- Four of these carry a robot's equipment box above its chassis; eight a year.
- Foot: stands in a printed socket 16 mm deep, which will be made to suit, up to 9 mm across. An M3 screw enters from the side, 10 mm above the socket's floor, and must hold the post down.
- Head: a 3 mm bracket with a 4.5 mm hole rests on it, with its underside 49 mm above the socket's floor. An M4 screw 10 mm long comes from above.
- The box weighs 3.5 kg loaded. Reckon with jolts of 3 g in any direction.
- The box comes off for service by the side screws alone.
- Outdoors, in plain view.

A jolt of 3 g on 3.5 kg is 103 N, or 26 N a post. It enters the post 33 mm above the socket's mouth, so the moment there is about 850 N mm; the box's height adds mainly push and pull along the posts. Bar of 7.94 mm (5/16 inch) has a section modulus of 49 mm³ and sees 17 MPa, which 6061-T6 bears easily.

Strength does not set the diameter; the thread in the head does. An M4 hole leaves a 2 mm wall in this bar. Because it is a stock size, the post is only cut to length, 49 mm, with its edges broken, then drilled and tapped.

The head is tapped 12 mm deep; the screw uses 7 mm of it below the bracket. The foot is tapped M3 right across, 10 mm up. The screw then threads into metal, not into the printed socket, and can be undone many times. Black anodising protects the surface.

The part in CadQuery (millimetres):

```python
"""Deck post."""

import cadquery as cq

BODY_POST_D = 7.938
SOCKET_Z = (168, 184)
POST_SCREW_Z = 178
PLATE_T = 3.04
DECK_Z = 225
DECK_T = 5


def cross_hole(d, at, length=200):
    return cq.Workplane("XZ", origin=at).circle(d / 2).extrude(length / 2, both=True)


def plain(d, length, edge=0.3):
    """A plain round with both edges broken."""
    return cq.Workplane("XY").circle(d / 2).extrude(length).edges("%CIRCLE").chamfer(edge)


BRACKET_Z = DECK_Z - DECK_T - PLATE_T
BODY_POST_L = BRACKET_Z - SOCKET_Z[0]
POST_TAP = 12

post = (
    plain(BODY_POST_D, BODY_POST_L)
    .faces(">Z")
    .workplane(origin=(0, 0, BODY_POST_L))
    .hole(4, POST_TAP)
    .cut(cross_hole(3, (0, 0, POST_SCREW_Z - SOCKET_Z[0])))
)

result = post
```
